- Swivel joint for an outside coolant nozzle on a lathe tool holder. It must pass coolant, tilt 7 degrees each way, turn fully round and stay put when clamped.
- Datum: the swivel's centre. Lengths count forward.
- Housing: a 7.2 mm socket. On its floor, 3.1 mm behind the centre, the swivel seats on the 3.2 mm mouth of the coolant feed, with a 5 x 1.2 O-ring round it.
- Retainer: slipped on from the front after the swivel is in. Its conical seat pulls the swivel back. The hole is 5.5 mm up to 5.5 mm ahead, then widens to 7.9 mm at 10.8 mm.
- Nozzle tube: 7 mm outside, M4x0.5 female thread 8 mm deep, fitted last.
- Load: the jet pushes the tube sideways with 9 N, 41 mm ahead of the centre.
- Emulsion at 80 bar, 6 l/min.
- 300 a year.

The retainer has to pass over the stem, so nothing ahead of the ball may exceed 5.5 mm. That sets a 4 mm neck, a 5 mm collar and an M4x0.5 thread, all turned in one piece with the 7 mm ball.

The neck clears the retainer's hole at 7 degrees of tilt. The collar ends 11.5 mm ahead of the centre, because a 7 mm tube starting much nearer would strike the retainer when tilted.

A 2 mm bore runs right through. The ball's back is cut flat 3.3 mm behind the centre, which gives the bore a clean mouth. At full tilt the edge of that flat moves out to 1.56 mm from the feed's axis, still inside the 1.6 mm radius of the feed's mouth. The ball therefore always seats on its round surface and the bore stays open.

The thinnest section is the thread's run-out, 3.4 mm outside and 2 mm inside. The jet bends it with 9 x 29 Nmm on 3.4 mm³, about 77 MPa. I use 42CrMo4, blackened, which leaves a margin for knocks from chips.

CAD program (FreeCAD, mm):

```python
"""Nozzle ball."""

import FreeCAD as App
import Part
from FreeCAD import Vector

FINE_RELIEF = 1.1
TUBE_FROM = 11.5
BALL_D, BALL_BACK, BALL_BORE, BALL_NECK_D, BALL_COLLAR = 7, -3.3, 2, 4, (5, 10.7)
BALL_THREAD, BALL_ROOT_D, BALL_END = 4, 3.4, 18.5


def spun(*points):
    """Revolves an outline of (diameter, z) about the z axis."""
    corners = [Vector(d / 2, 0, z) for d, z in points]
    outline = Part.Face(Part.makePolygon(corners + corners[:1]))
    return outline.revolve(Vector(0, 0, 0), Vector(0, 0, 1), 360)


collar, collar_at = BALL_COLLAR
ball = Part.makeSphere(BALL_D / 2)
ball = ball.cut(Part.makeBox(BALL_D, BALL_D, BALL_D, Vector(-BALL_D / 2, -BALL_D / 2, BALL_BACK - BALL_D)))
ball = ball.fuse(spun(
    (0, 0), (BALL_NECK_D, 0), (BALL_NECK_D, collar_at), BALL_COLLAR, (collar, TUBE_FROM), (BALL_ROOT_D, TUBE_FROM),
    (BALL_ROOT_D, TUBE_FROM + FINE_RELIEF), (BALL_THREAD, TUBE_FROM + FINE_RELIEF), (BALL_THREAD, BALL_END - 0.3),
    (BALL_ROOT_D, BALL_END), (0, BALL_END)))
ball = ball.cut(Part.makeCylinder(BALL_BORE / 2, BALL_END - BALL_BACK + 2, Vector(0, 0, BALL_BACK - 1)))

result = ball.removeSplitter()
Part.show(result)
```
